Inside each beam of a tethered drone, one wall carries the power supply and braces two square tubes. Datum: the hinge axis, which crosses the beam at mid-length, x along the beam, z up, in mm.

- Tubes, 20 square, at z 40 and −95, with screw holes at x 60, 160 and 232.
- Two converters, 111 × 36, at x 106, z 1 and −37, with M3 screws 42 to either side. They pass through into a heat sink on the wall's other face. About 80 W must cross.
- Fan carrier: M3 size screws at x 67 and 145, z −62.
- Two modules at x 212, z 2 and −53, with M3 screws 28 to either side.
- M4 earth screw at (52, −73).
- Skin screw bosses, Ø7, pass at x 72.5, 145 and 217.5, z 36, and at x 43.5, 116 and 188.5, z −96.
- Room: x 36 to 254, z −103.8 to 48.8.
- Yearly need: 24.

Everything here fastens to one plane, so the part is a flat sheet, 214 × 151 mm, cut by laser with all its holes. No bend or second set-up is needed.

The converters sit on one face and their heat sink on the other, so the sheet must conduct. In 1.5 mm aluminium 6061-T6, 80 W over the converters' 8,000 mm² costs about 0.1 K. The bare sheet also carries the earth from its M4 screw, and its other screws pass it on to converters, sink and tubes.

Six screws tie the sheet to both tubes, and it then works as the beam's shear wall. The upper skin bosses pass through 9 mm holes, 1 mm clear all round. The lower ones pass through two notches 15 mm wide in the bottom edge and, at x 43.5, a corner cut away over 12 mm. Three windows between the units save about 10 g. Sheet corners are rounded by 2 mm.

The model, in build123d:

```python
"""Converter web. The wall between the spines that carries the supply. Drawn flat: y here is the beam's z, and the thickness runs along z."""

from build123d import *

BEAM_TOP = 50
BEAM_BOTTOM = -105
STRIPE = 72.5
STRIPES = [k * STRIPE for k in (-3, -2, -1, 1, 2, 3)]
PANEL_SCREW_Z = 36
PANEL_FOOT_X = 29
PANEL_FOOT_Z = -96
SPINE = 20
UPPER_SPINE_Z, LOWER_SPINE_Z = BEAM_TOP - SPINE / 2, BEAM_BOTTOM + SPINE / 2
WEB_T, WEB_X, WEB_Z = 1.5, (39, 253), (-103, 48)
WEB_SCREW_X, EARTH_AT = (60, 160, 232), (52, -73)
CONVERTER_X = 106
CONVERTER_Z = (1, -37)
CONVERTER_HOLE = 42
TRAY_Z = -57
TRAY_SCREW = 39
MODULE_X = 212
MODULE_HOLE = 28
ESC_Z = -53
AUX_Z = 2
BATTERY = (190, 43, 33)
BATTERY_X = -146
BATTERY_Z = 4.5
CRADLE_T = 8
CRADLE_SCREW = 15
POWER_X = -102
POWER_Z = -51
POWER_HOLES = (34, 50)
WEB_WINDOWS = {1: [(170, -20, 12, 60), (212, -28, 56, 10), (106, -76, 90, 14)], -1: [(BATTERY_X, BATTERY_Z, 160, 32), (-155, -52, 34, 50)]}  # x, z, width, height
CUT = Mode.SUBTRACT
SIDES = (-1, 1)  # either way along x
CLEAR = {2: 2.4, 2.5: 2.9, 3: 3.4, 4: 4.5, 5: 5.5}


def both(size, middle=0):
    return middle - size / 2, middle + size / 2


def grid(dx, dy):
    return [(x, y) for x in both(dx) for y in both(dy)]


def windows(spots, thickness, radius):
    with BuildSketch() as cutout:
        for x, y, w, h in spots:
            with Locations((x, y)):
                RectangleRounded(w, h, radius)
    extrude(cutout.sketch, thickness, mode=CUT)


bay = 1

stripes = [x for x in STRIPES if x * bay > 0]
x0, x1 = sorted(bay * x for x in WEB_X)
spots = [(bay * x, z) for x in WEB_SCREW_X for z in (UPPER_SPINE_Z, LOWER_SPINE_Z)] + [(bay * MODULE_X + s * MODULE_HOLE, ESC_Z) for s in SIDES]
if bay > 0:
    spots += [(MODULE_X + s * MODULE_HOLE, AUX_Z) for s in SIDES] + [(CONVERTER_X + s * CONVERTER_HOLE, z) for s in SIDES for z in CONVERTER_Z]
    spots += [(CONVERTER_X + s * TRAY_SCREW, TRAY_Z - 5) for s in SIDES]
else:
    spots += [(BATTERY_X + x, BATTERY_Z + z) for x, z in grid(BATTERY[0] + CRADLE_T, 2 * CRADLE_SCREW)]
with BuildPart() as web:
    with BuildSketch() as flat:
        with Locations(((x0 + x1) / 2, sum(WEB_Z) / 2)):
            Rectangle(x1 - x0, WEB_Z[1] - WEB_Z[0])
        with Locations([(x - PANEL_FOOT_X, WEB_Z[0]) for x in stripes]):
            Rectangle(15, 2 * (PANEL_FOOT_Z - WEB_Z[0]) + 11, mode=CUT)
        fillet(flat.vertices(), 2)
        with Locations([(x, PANEL_SCREW_Z) for x in stripes]):
            Circle(4.5, mode=CUT)
        with Locations(spots):
            Circle(CLEAR[3] / 2, mode=CUT)
        if bay < 0:
            with Locations([(POWER_X + x, POWER_Z + z) for x, z in grid(*POWER_HOLES)]):
                Circle(2.1, mode=CUT)
        else:
            with Locations(EARTH_AT):
                Circle(CLEAR[4] / 2, mode=CUT)
    extrude(amount=WEB_T)
    windows(WEB_WINDOWS[bay], WEB_T, 4)

result = web.part
```
